- Fixed axle for a cast nylon wheel that supports steel tubes. The wheel turns only when an operator sets it by hand to another tube size.
- Datum: the inner face of one fork cheek. The other cheek's inner face is 260 mm away.
- Each cheek is 12 mm thick and has an 11 mm hole on the axle's line. The axle must hold the cheeks at their distance and come out together with the wheel when that is changed.
- The wheel's hub is 259 mm long and 40 mm outside. It will be bored 0.25 mm larger than the axle.
- Worst load: 1,450 N from the lifting cylinder, at the middle of the wheel.
- Dusty shop, 5 to 40 °C.
- 360 pieces a year, three for each machine.

Since the wheel moves only by hand, it needs no bearing and can turn on a plain bar. I use C45 bright bar, 20 mm h9, whose drawn surface is good enough to run on. Only the ends are worked: faced, chamfered 0.5 mm and tapped.

The length is 260 mm, the full distance between the cheeks. Screws can then pull the cheeks hard onto the axle. An axle shorter than the hub would let the screws pinch the wheel.

With a 259 mm hub, a dry wheel has 1 mm of end play, but it doesn't keep it. In shop air nylon grows by up to about 0.5%, which is 1.3 mm on the 259 mm hub, and 40 °C adds another 0.4 mm. The wheel would then jam between the cheeks, 0.7 mm too long. So I ask the wheel's designer to shorten the hub to 257 mm, which leaves 1.3 mm of play at the worst; the axle stays at 260 mm. I ask for a narrower rim with it, 254 mm instead of 256 mm. The index pin that holds the wheel still stands 1 mm out of its cheek when it is pulled, and would catch in a rim that the hub keeps only 0.5 mm away; at 254 mm it is 1.5 mm. Let in, the pin stands 7 mm out of its cheek, and still reaches 2.5 mm into the rim when a dry wheel lies against the other cheek.

Taken as one force in the middle, the load gives 1,450 x 260 / 4 / 785 mm³ = 120 MPa. The wheel spreads it, so the real stress is lower.

Each end has an M10 thread 18 mm deep, with 5 mm of steel round it. With both screws out, wheel and axle leave the fork together.

The model, in CadQuery:

```python
"""Wheel axle. z runs along it from its middle; the cheeks' inner faces lie at z = -130 and z = 130."""

import cadquery as cq

PITCH = {10: 1.5}  # ISO 261 coarse
CORE = {10: 8.5}  # tap drills
WHEEL_AXLE = 20
FORK_GAP = 260


def tap(body, face, d, depth):
    """Blind threads under a face, drilled two pitches deeper."""
    return body.faces(face).workplane().cboreHole(CORE[d], d, depth, depth + 2 * PITCH[d])


axle = (
    cq.Workplane("XY")
    .circle(WHEEL_AXLE / 2)
    .extrude(FORK_GAP / 2, both=True)
    .faces("<Z or >Z")
    .edges()
    .chamfer(0.5)
)
axle = tap(axle, ">Z", 10, 18)
axle = tap(axle, "<Z", 10, 18)

result = axle
```
